A machine's screen and keyboard swivel about an upright rod in front of a sheet panel. This part holds the rod's lower end.

- Rod: 19.95 mm across, its axis 40 mm in front of the panel. It stands in the part and must not turn; it goes on upward to a second holder 259 mm higher
- Panel: two clearance holes for M6, level with each other, 8 mm either side of the rod's axis. Screws come from behind and reach about 10 mm into the part
- A cable grommet's flange begins 21 mm above those holes
- Weight and a leaning hand: 260 N downward
- Tipping of the console: 410 N sideways, in any direction as it swings
- It sits at hand height and should have no sharp corners in front
- One for each of 300 machines a year

The rod needs a floor to stand on and a close bore around it. I mill both into one block of 6061-T6, 30 mm wide, 28 mm high and 55 mm from front to back. It reaches 14 mm above the screws, well below the grommet.

The 20 mm bore is 23 mm deep and leaves a 5 mm floor, which carries the weight. The walls beside it are 5 mm thick. An M5 set screw from the front keeps the rod from turning.

Two M6 threads, 14 mm deep, take the panel's screws. The worst case is a side push. With 410 N at 40 mm, and 23 mm from the far screw to the block's edge, that screw pulls with 410 x 40/23 = 713 N, which is little for M6. The downward load gives 260 x 40/14 = 743 N over both, so one screw sees about 1.1 kN at most.

The front corners are rounded R12.

CAD program (build123d, mm):

```python
"""Lower rod bracket."""

from build123d import *

UP = (0, 0, 1)
FRONT = (0, -1, 0)
BACK = (0, 1, 0)
RIGHT = (1, 0, 0)
CENTRE = [(0, 0)]


def pair(u, v=0):
    return [(-u, v), (u, v)]


PITCH = {3: 0.5, 4: 0.7, 5: 0.8, 6: 1, 8: 1.25, 10: 1.5, 16: 2}
LEAD_IN = 0.5
DEPTH = 1300
FACE_Y = DEPTH / 2
ROD_AT = (378, -690)
ROD_D = 20
ROD_Z = (816, 1121)
ROD_BRACKET_W, LOWER_BRACKET_H, ROD_FLOOR = 30, 28, 5
ARM_Z = 1025
ARM_H = 30
ARM_TOP = ARM_Z + ARM_H
BUSH_FLANGE = (30, 1.5)
WAVE_GAP = 0.7
UPPER_BRACKET_Z = ARM_TOP + BUSH_FLANGE[1] + WAVE_GAP


def spots(way, level, points):
    """Places on the face that looks along way; points are (x, y), (x, z) or (y, z), whichever lie in that face."""
    axis = [abs(c) for c in way].index(1)
    return [Plane(origin=(*p[:axis], level, *p[axis:]), x_dir=BACK if axis == 0 else RIGHT, z_dir=way).location for p in points]


def slab(x, y, z, mode=Mode.ADD):
    """A box between two values of each coordinate."""
    with Locations((min(x), min(y), min(z))):
        Box(abs(x[1] - x[0]), abs(y[1] - y[0]), abs(z[1] - z[0]), align=Align.MIN, mode=mode)


def span(size, about=0):
    return about - size / 2, about + size / 2


def drill(places, d, depth):
    with Locations(*places):
        Cylinder(d / 2, depth, align=(Align.CENTER, Align.CENTER, Align.MAX), mode=Mode.SUBTRACT)


def tap(places, size, depth):
    """A blind thread, with its core drilled three pitches deeper."""
    drill(places, size, depth)
    drill(places, round(size - PITCH[size], 1), depth + 3 * PITCH[size])


def bevel(places, d, mouth):
    with Locations(*places):
        Cone(d / 2, mouth / 2, (mouth - d) / 2, align=(Align.CENTER, Align.CENTER, Align.MAX), mode=Mode.SUBTRACT)


def seat(places, d, depth):
    """A reamed or bored hole with its lead-in."""
    drill(places, d, depth)
    bevel(places, d, d + 2 * LEAD_IN)


def size_of(between):
    return between[1] - between[0]


ROD_BRACKETS = [(ROD_Z[0], ROD_Z[0] + LOWER_BRACKET_H), (UPPER_BRACKET_Z, ROD_Z[1])]
ROD_BRACKET_SCREWS = [pair(8), [(0, -16), (0, 16)]]
ROD_OUT = -FACE_Y - ROD_AT[1]
k = 0

h = size_of(ROD_BRACKETS[k])
with BuildPart() as bracket:
    slab(span(ROD_BRACKET_W), (-ROD_BRACKET_W / 2, ROD_OUT), span(h))
    fillet(bracket.edges().filter_by(Axis.Z).group_by(Axis.Y)[0], 12)
    seat(spots(UP, h / 2, CENTRE), ROD_D, h if k else h - ROD_FLOOR)
    tap(spots(BACK, ROD_OUT, ROD_BRACKET_SCREWS[k]), 6, 14)
    drill(spots(FRONT, -ROD_BRACKET_W / 2, CENTRE), 5, ROD_BRACKET_W / 2)

result = bracket.part
```
